Users set an actuator's speed by turning this screw with a hex key from above. It must close an air passage fully, open it fully, keep its setting, and never come out under 10 bar.

It works in a brass insert. Heights are from the insert's mounting face, up positive:

- a retaining bush from +1.5 to +3.5 mm, with a 3.55 mm hole
- a 4 mm reamed guide from +1.5 down to −6.5 mm, which must also be sealed
- an M3 × 0.35 thread from −6.5 to −14.2 mm
- a 2.4 mm cross hole through it at −13.4 mm, by which the air that passes the seat leaves
- a sharp 2.2 mm seat at −15.2 mm, with a 2.6 mm throat from −16.7 mm

The air may be damp. Quantity: 3,000 a year.

Damp air and a fine thread suit stainless 303, which turns cleanly. The socket, 1.5 mm across flats, is broached.

The point tapers from 2.5 to 1 mm over 3.5 mm, so it closes on the 2.2 mm seat partway up. Ten turns of the 0.35 mm pitch lift it 3.5 mm, which brings the tip 0.7 mm above the seat.

At that height the 3.94 mm body meets the bush. Only the 3.4 mm head passes its 3.55 mm hole, so the needle stays captive. Air pushes it out with no more than 1 MPa × 12.6 mm² = 13 N.

A groove, 2.5 mm in diameter and 1.4 mm wide, takes an O-ring of 1 mm cord. The guide leaves 0.75 mm for it. That squeeze seals the stem, and its drag keeps the setting. The groove stays inside the guide over all ten turns.

CAD program (FreeCAD, mm):

```python
"""Needle. Drawn four turns off its seat, with z = 0 in the insert's mounting face; the drag of its O-ring keeps the setting."""

import math

import FreeCAD as App
import Part
from FreeCAD import Vector

M3_FINE = (3, 0.35, 2.65)
EDGE = 0.3
HEX_H = 3.5
GUIDE_D = 4
KEEPER_L = 2
NEEDLE_HEAD_D, NEEDLE_PROUD = 3.4, 8
NEEDLE_D, NEEDLE_KEY, NEEDLE_KEY_DEPTH = GUIDE_D - 0.06, 1.5, 2
NEEDLE_GROOVE_D = 2.5
NEEDLE_GROOVE_Z = -2.3
NEEDLE_GROOVE_W = 1.4
SHOULDER_AT, NEEDLE_THREAD_AT, NEEDLE_THREAD_END = 3.8, 5.1, 11.5
STEM_D, STEM_END, POINT_D, POINT_END = 2.5, 13.1, 1, 16.6
NEEDLE_OPEN = 6 * 360
KEEPER_Z = HEX_H - KEEPER_L
LAND_Z = KEEPER_Z - NEEDLE_OPEN / 360 * M3_FINE[1]


def sink(shape, d, depth, z):
    """A flat-bottomed hole, down from z."""
    return shape.cut(Part.makeCylinder(d / 2, depth, Vector(0, 0, z - depth)))


def half_section(*points):
    """A section of (radius, z) points, to be revolved about z."""
    corners = [Vector(x, 0, z) for x, z in points]
    return Part.Face(Part.makePolygon(corners + corners[:1]))


def hexagon(across_flats, z=0):
    radius = across_flats / 2 / math.cos(math.pi / 6)
    corners = [Vector(radius * math.cos(i * math.pi / 3), radius * math.sin(i * math.pi / 3), z)
               for i in range(6)]
    return Part.Face(Part.makePolygon(corners + corners[:1]))


head, r, crest, stem, groove = NEEDLE_HEAD_D / 2, NEEDLE_D / 2, M3_FINE[0] / 2, STEM_D / 2, NEEDLE_GROOVE_D / 2
above, below = NEEDLE_GROOVE_Z + NEEDLE_GROOVE_W / 2, NEEDLE_GROOVE_Z - NEEDLE_GROOVE_W / 2
section = half_section((0, NEEDLE_PROUD), (head - EDGE, NEEDLE_PROUD), (head, NEEDLE_PROUD - EDGE),
                       (head, LAND_Z), (r, LAND_Z),
                       (r, above), (groove, above), (groove, below), (r, below), (r, -SHOULDER_AT),
                       (stem, -SHOULDER_AT), (stem, -NEEDLE_THREAD_AT), (crest, -NEEDLE_THREAD_AT),
                       (crest, EDGE - NEEDLE_THREAD_END), (stem, -NEEDLE_THREAD_END),
                       (stem, -STEM_END), (POINT_D / 2, -POINT_END), (0, -POINT_END))
needle = section.revolve(Vector(0, 0, 0), Vector(0, 0, 1), 360)
needle = needle.cut(hexagon(NEEDLE_KEY, NEEDLE_PROUD).extrude(Vector(0, 0, -NEEDLE_KEY_DEPTH)))
needle = sink(needle, NEEDLE_KEY, NEEDLE_KEY_DEPTH + 0.5, NEEDLE_PROUD)

result = needle.removeSplitter()
Part.show(result)
```
